Nylon clips guide the air hose and cable round a palletizing wrist, and two of them need a stand-off. Each clip's foot, 14 × 17 mm, must sit 21 mm from a machined seat on the casting, held by one M5 × 35 screw through foot and stand-off into a thread 12 mm deep. The foot is 3 mm thick. At one of the two places a fixed round housing stands 10 mm from the screw's axis, along nearly the whole height. The hose may tug sideways with about 50 N, 41 mm above the seat. Dry hall; 120 pieces a year.

A plain round spacer is enough: 6061 bar, 14 mm across, faced to 21 mm and drilled 5.5 mm through. Being round, it needs no alignment, and the same piece serves both places. Its 7 mm radius leaves 3 mm to the housing beside it.

The tug tips it with 50 N × 41 mm = 2 N m. With 1.5 kN in the screw, kept low for the nylon foot, the 13 mm face left inside the chamfers would gape only above 2.8 N m.

The screw passes 21 mm of post and 3 mm of clip, which leaves 11 mm in the thread. Both ends have a 0.5 mm chamfer round the outside. The bore's edges are drawn sharp and must be deburred after drilling, or a burr there can hold the post off its seat.

The model, in FreeCAD:

```python
"""Conduit post."""

import FreeCAD as App
import Part
from FreeCAD import Vector

CLEAR = {3: 3.4, 4: 4.5, 5: 5.5, 6: 6.6, 8: 9, 10: 10.5}
LEAD = 0.5  # lead-in chamfer
CONDUIT_POST_D = 14
CONDUIT_POST_L = 21

post = Part.makeCylinder(CONDUIT_POST_D / 2, CONDUIT_POST_L)
rims = [e for e in post.Edges if isinstance(e.Curve, Part.Circle)]
post = post.makeChamfer(LEAD, rims)
post = post.cut(Part.makeCylinder(CLEAR[5] / 2, CONDUIT_POST_L + 2, Vector(0, 0, -1)))

result = post
Part.show(result)
```
